In a small 24 V motor, a ring-shaped sensor board sits just above the copper coil heads. The board's underside has to be insulated from them.

- Board: 38.6 mm outside, 21.6 mm hole; underside 2.2 mm above the coil heads, 1.6 mm above the walls that hold them.
- Coil heads: radius 12.3 to 16.65.
- Sensor legs pass the underside at radius 12.2, at three places.
- Support posts touch the board from radius 16.8 outward.
- A header's twelve solder joints stand out 1 mm on one side: two rows of six, pitch 2 mm, centred at radius 14. They must stay free.
- The part must stay on the board while that is fitted.
- 20,000 a year, at next to no cost.

Only a thin barrier is needed, and it must lie between features that are already there. Self-adhesive polyester film, 0.25 mm thick, insulates well beyond 24 V, sticks to the board and takes little of the 1.6 mm above the walls.

The ring runs from 26.5 to 33 mm in diameter. Its inner edge at radius 13.25 clears the sensor legs, and its outer edge at 16.5 stops 0.3 mm short of the posts, so the board still seats on them and not on film.

A gap 13 mm wide opens the ring on the header's side. The six joints of a row span 10 mm between centres, which leaves 1.5 mm beyond the outer ones. The flat C-shape is cut in one stroke on a steel-rule die.

CAD program (CadQuery, mm):

```python
"""Insulating disc."""

import cadquery as cq

STATOR_STRIP_ANGLE = 180
DISC_D, DISC_BORE, DISC_T, DISC_GAP = 33, 26.5, 0.25, 13  # the gap clears the header's solder joints

gap = (
    cq.Workplane("XY")
    .box(DISC_D, DISC_GAP, 1, centered=(False, True, True))
    .rotate((0, 0, 0), (0, 0, 1), STATOR_STRIP_ANGLE)
)

disc = (
    cq.Workplane("XY")
    .circle(DISC_D / 2)
    .circle(DISC_BORE / 2)
    .extrude(DISC_T)
    .cut(gap)
)

result = disc
```
